If a robot's control fails, its swinging arm must be stopped by a cushioned post that meets a fixed lug. This is the post. It may be replaced after one full-speed blow, but it must not break.

Heights are from the arm's face:

- The cast iron arm has a bore of 44 mm, 24 mm deep, with an M8 thread in the centre of its floor.
- A polyurethane ring round the post does the cushioning. It may be 42 mm across at most and needs a wall of at least 7 mm. It reaches 30 mm high and must stay on by its own grip.
- The lug strikes the ring between 6 and 30 mm high, from either side, with an estimated 65 kN.
- Another face passes 34 mm above the arm's, so nothing may stand higher.
- The arm works in dust and splashing water.
- 300 a year.

The ring leaves 42 − 2 × 7 = 28 mm for the post, so strength has to come from the steel. It is turned from 42CrMo4, bought already heat-treated to 30 HRC, then tumbled and blackened.

The blow acts about 18 mm up. Where the 28 mm post begins, 3 mm up, the bending is 65 kN × 15 mm = 975 N m. With the 9 mm screw hole the section has 2130 mm³, which gives about 460 MPa. That is below yield for this steel. A cone widens the root from 28 to 32 mm, which eases the corner where the moment is highest.

The spigot fills the 44 mm bore. One as thin as the post would press on the iron 1.6 times as hard.

One long M8 screw holds the core from above, its head sunk 9 mm. The top is at 32 mm, 2 mm under the passing face, and is chamfered so that the ring can be pressed on.

The model, in build123d:

```python
"""Shoulder stop core."""

import math
from typing import NamedTuple
from build123d import *

WIDE_FIT = 0.12  # off a pilot that is milled round, or whose place is not critical
PITCH = {3: 0.5, 4: 0.7, 5: 0.8, 6: 1, 8: 1.25, 10: 1.5, 12: 1.75}
CLEAR = {3: 3.4, 4: 4.5, 5: 5.5, 6: 6.6, 8: 9, 10: 11, 12: 13.5}
SINK = {3: 6.5, 4: 8, 5: 9.5, 6: 11, 8: 14, 10: 17, 12: 19}  # counterbores


class Bolts(NamedTuple):
    """Screws on a tapped face, whose z points out of the metal. grip: from that face to the heads. wall: tapped right through so much."""
    face: Location
    spots: list
    m: int
    length: float
    grip: float
    wall: float = 0

    @property
    def thread(self):
        return self.wall or math.ceil(2 * (self.length - self.grip + 1.5 * PITCH[self.m])) / 2

    @property
    def drilled(self):
        return self.wall or self.thread + math.ceil(4 * PITCH[self.m]) / 2

    def places(self, lift=0):
        return [self.face * Pos(x, y, lift) for x, y in self.spots]

    def seen(self, frame):
        """The same screws from another piece, which lies at frame."""
        return self._replace(face=frame.inverse() * self.face)


class Stop(NamedTuple):
    """A thick polyurethane ring on a steel core, whose spigot stands in the arm."""
    d: float
    h: float
    core: float
    spigot_d: float
    spigot: float
    boss: float
    m: int
    screw: float
    grip: float  # from the spigot's end

    def bolts(self, face, spots):
        return Bolts(face * Pos(0, 0, -self.spigot), spots, self.m, self.screw, self.grip)


def turned(*points):
    """A solid of revolution about z through (diameter, z) points."""
    with BuildPart() as solid:
        with BuildSketch(Plane.XZ):
            Polygon(*[(d / 2, z) for d, z in points], align=None)
        revolve(axis=Axis.Z)
    return solid.part


STOP2 = Stop(42, 32, 28, 44, 24, 56, 8, 60, 47)
STOP2_ROOT = (2, 3)
STOP_RIM = (3, 2)


def stop_core_profile(stop):
    """z = 0 is the arm's face. This core, STOP2, is a plain post on a wide spigot; the other branch draws the core of a smaller stop, which has a rim."""
    d, floor, (wide, high) = stop.spigot_d - WIDE_FIT, stop.grip - stop.spigot, STOP2_ROOT
    rim, under = stop.core + STOP_RIM[0], stop.h - STOP_RIM[1]
    post = [(d, 0), (stop.core + 2 * wide, 0), (stop.core, high), (stop.core, under), (stop.core - 2, stop.h)] if stop is STOP2 else [(d, under), (rim, under), (rim, stop.h - 0.5), (rim - 1, stop.h)]
    return [(CLEAR[stop.m], -stop.spigot), (d - 1, -stop.spigot), (d, 0.5 - stop.spigot), *post, (SINK[stop.m], stop.h), (SINK[stop.m], floor), (CLEAR[stop.m], floor)]


stop = STOP2

result = turned(*stop_core_profile(stop))
```
